A welding robot of about 135 kg stands on a welded box, and this is the box's front wall, used again at the back (2,400 a year). Measured from the middle of its lower edge, it stands on feet that begin 58 mm to each side, carries a top plate 320 mm square whose underside lies 122 mm up, takes two side walls 296 mm long against its inner face, and has 12 mm gussets welded to its outer face at 88 and 150 mm to each side. The robot tips the box with up to 1,030 N m, shared with the opposite wall about 300 mm away; a hand must get through to hose fittings inside (100 by 60 mm at least), and fitters line the box up with a mark on the floor.

The tipping moment puts 1,030 / 0.3 = 3.4 kN on this wall, and half the robot's weight adds 0.7 kN. A plain plate of S235 welds well and is laser cut in one pass.

It is 320 mm wide, so that it covers the ends of the side walls, and 122 mm high. Between the feet there is nothing to weld to, so the hand opening goes there: 116 mm wide, exactly the gap between the feet, 75 mm high and open at the bottom, with 6 mm corners. That leaves two legs of 102 mm. At 12 mm thickness they carry 4,100 / (2 × 102 × 12) = 1.7 MPa, so the thickness serves stiffness rather than strength.

A centre line 1 mm wide and 0.3 mm deep is engraved on the outer face above the opening, for setting out on the floor.

CAD program (CadQuery, mm):

```python
"""Riser front, drawn lying on its inner face: y runs up the wall from the middle of its lower edge, z out to the engraved outer face."""

import cadquery as cq

RISER_H = 200
RISER_W, RISER_WALL, RISER_TOP = 320, 12, 15
PAD_T = 20
FLOOR_PLATE_T = 20
SHIM_T = 3
FOOT_T = 20
FOOT_Z = FLOOR_PLATE_T + SHIM_T
WALL_Z = FOOT_Z + FOOT_T
WALL_H = RISER_H - PAD_T - RISER_TOP - WALL_Z
RISER_WINDOW = (116, 75)
RISER_LINE = (1, 0.3)  # engraved centre line, for setting the riser out on the floor


def riser_wall(width):
    half, window, high = width / 2, RISER_WINDOW[0] / 2, RISER_WINDOW[1]
    radius = 6
    return (
        cq.Workplane("XY")
        .moveTo(-half, 0)
        .lineTo(-window, 0)
        .lineTo(-window, high - radius)
        .tangentArcPoint((-window + radius, high), relative=False)
        .lineTo(window - radius, high)
        .tangentArcPoint((window, high - radius), relative=False)
        .lineTo(window, 0)
        .lineTo(half, 0)
        .lineTo(half, WALL_H)
        .lineTo(-half, WALL_H)
        .close()
        .extrude(RISER_WALL)
    )


line = cq.Workplane("XY", origin=(0, 0, RISER_WALL - RISER_LINE[1])).box(
    RISER_LINE[0], WALL_H, RISER_LINE[1], centered=(True, False, False)
)
front = riser_wall(RISER_W).cut(line)

result = front
```
